This hollow stud screws into an air cylinder's port, carries a swivelling elbow and holds the speed needle. 10,000 a year. Datum: port face, z = 0.

- Port M5 x 0.8, 7.6 mm deep; gasket 5.1 x 8 x 0.8 mm; tightened to 1.2 N·m.
- Elbow: 7 mm bore from z = 1 to 14, turning freely, sealed at both ends by O-rings 5 x 1. Its tube opens at z = 6.4 to 8.6.
- A one-way lip seal, 4.6 mm bore and 1.5 mm long, sits just below that opening. Supply passes it; exhaust, up to 15 bar, presses it toward +z and must pass the needle.
- Needle: M3 x 0.25 thread; cone from 1 to 1.6 mm; head 3.54 mm across and 2 mm long, with an O-ring; slotted boss 2.6 mm. It travels 2.5 mm and must never come out.
- Top within 25 mm of the port face.

Many small concentric steps point to turning from brass bar, from both ends, with a nickel coat.

Air enters by a 2 mm hole. Below the lip seal a 1.2 mm cross hole at z = 3.9 leads to the elbow's bore, above it another at 7.4. Between them lies the needle's 1.5 mm seat, so exhaust has no other way. The lip seal's groove is backed by a 6.5 mm collar, 0.4 mm thick, which takes the exhaust's push.

Above, a 3.6 mm gland holds the needle's head. Its rim is rolled in to 2.8 mm after fitting: the slotted boss passes, the head cannot.

An 8.9 mm collar at z = 14.2 keeps the elbow on with 0.2 mm of play each way, and an 8 mm hexagon takes the spanner. The top ends at 19.6 mm.

The M5 thread ends in a 3.9 mm undercut, so that the shoulder clamps the gasket. It is the weak point: 1.2 N·m / (0.2 × 5 mm) = 1,200 N over 8.8 mm² is 136 MPa, with the thread's twist on top.

The model, in build123d:

```python
"""Valve stud. Its rim is rolled in over the needle, which can then not be screwed out."""

from build123d import *

LEAD = 0.2
PORT_D = 5
WASHER_T = 0.8
STUD_TIP, UNDERCUT_D, UNDERCUT_AT = -5.4, 3.9, -0.9  # M5; the thread ends in an undercut, above which a short neck centres the gasket
STUD_D, STUD_NECK_D, STUD_GROOVE_W = 6.9, 5.4, 1.3
STUD_GROOVES, STUD_NECK = (1.5, 11.5), (3.2, 10.9)
CHECK_D, CHECK_AT, CHECK_W = 4.8, 4.6, 1.7
BACKING_D, BACKING_T = 6.5, 0.4  # carries the check seal against the exhaust
CROSS_D, CROSS_AT = 1.2, (3.9, 7.4)
BANJO_D = 8.9
STUD_COLLAR_AT, HEX_AT, HEX_TOP, HEX_AF, HEX_FACE_D, HEX_CHAMFER = 14.2, 15, 18.4, 8, 7.6, 0.5
DOME_D, DOME_TOP_D, DOME_HOLE, DOME_TOP = 5.6, 3.8, 2.8, 19.6
INLET_D, INLET_TO, SEAT_D, SEAT_AT = 2, 4.7, 1.5, 6.7
GLAND_D, GLAND_AT, GLAND_TOP = 3.6, 13.9, 19
NEEDLE_D = 3
NEEDLE_PITCH = 0.25
NEEDLE_CORE, NEEDLE_TAP_AT = NEEDLE_D - NEEDLE_PITCH, 8.1


def half_section(points):
    """Half of a round piece's section, from (diameter, z) pairs."""
    with BuildSketch(Plane.XZ) as sketch:
        Polygon(*[(d / 2, z) for d, z in points], align=None)
    return sketch.sketch


def tube_section(outside, inside, start, end):
    return half_section([(inside, start), (outside, start), (outside, end), (inside, end)])


STUD_OUTLINE = [(PORT_D - 1, STUD_TIP), (PORT_D, STUD_TIP + 0.5), (PORT_D, WASHER_T), (STUD_D - 2 * LEAD, WASHER_T), (STUD_D, WASHER_T + LEAD), (STUD_D, STUD_COLLAR_AT), (BANJO_D, STUD_COLLAR_AT)]


def stud_body():
    """The valve stud up to the top of its hexagon."""
    with BuildPart() as stud:
        revolve(half_section([(0, STUD_TIP), *STUD_OUTLINE, (BANJO_D, HEX_TOP - HEX_CHAMFER), (HEX_FACE_D, HEX_TOP), (0, HEX_TOP)]), Axis.Z)
        for z in STUD_GROOVES:
            revolve(tube_section(BANJO_D, STUD_NECK_D, z, z + STUD_GROOVE_W), Axis.Z, mode=Mode.SUBTRACT)
        revolve(tube_section(BANJO_D, UNDERCUT_D, UNDERCUT_AT, UNDERCUT_AT + STUD_GROOVE_W), Axis.Z, mode=Mode.SUBTRACT)
        revolve(tube_section(BANJO_D, STUD_NECK_D, *STUD_NECK), Axis.Z, mode=Mode.SUBTRACT)
        revolve(tube_section(BACKING_D, 0, CHECK_AT + CHECK_W, CHECK_AT + CHECK_W + BACKING_T), Axis.Z)
        revolve(tube_section(BANJO_D, CHECK_D, CHECK_AT, CHECK_AT + CHECK_W), Axis.Z, mode=Mode.SUBTRACT)
        with BuildSketch(Plane.XY.offset(HEX_AT)):
            Circle(BANJO_D)
            RegularPolygon(HEX_AF / 2, 6, major_radius=False, mode=Mode.SUBTRACT)
        extrude(amount=HEX_TOP - HEX_AT, mode=Mode.SUBTRACT)
        revolve(half_section([
            (0, STUD_TIP), (INLET_D, STUD_TIP), (INLET_D, INLET_TO), (SEAT_D, INLET_TO + 0.15), (SEAT_D, SEAT_AT), (NEEDLE_CORE, SEAT_AT), (NEEDLE_CORE, NEEDLE_TAP_AT),
            (NEEDLE_D, NEEDLE_TAP_AT), (NEEDLE_D, GLAND_AT), (GLAND_D, GLAND_AT), (GLAND_D, HEX_TOP), (0, HEX_TOP)]), Axis.Z, mode=Mode.SUBTRACT)
        with Locations(*[(0, 0, z) for z in CROSS_AT]):
            Cylinder(CROSS_D / 2, BANJO_D, rotation=(90, 0, 0), mode=Mode.SUBTRACT)
    return stud.part


with BuildPart() as stud:
    add(stud_body())
    with BuildSketch(Plane.XZ):
        with BuildLine():
            rim = Polyline((DOME_TOP_D / 2, DOME_TOP), (DOME_HOLE / 2, DOME_TOP), (DOME_HOLE / 2, GLAND_TOP), (GLAND_D / 2, GLAND_TOP), (GLAND_D / 2, HEX_TOP), (DOME_D / 2, HEX_TOP))
            RadiusArc(rim @ 0, rim @ 1, 2)
        make_face()
    revolve(axis=Axis.Z)

result = stud.part
```
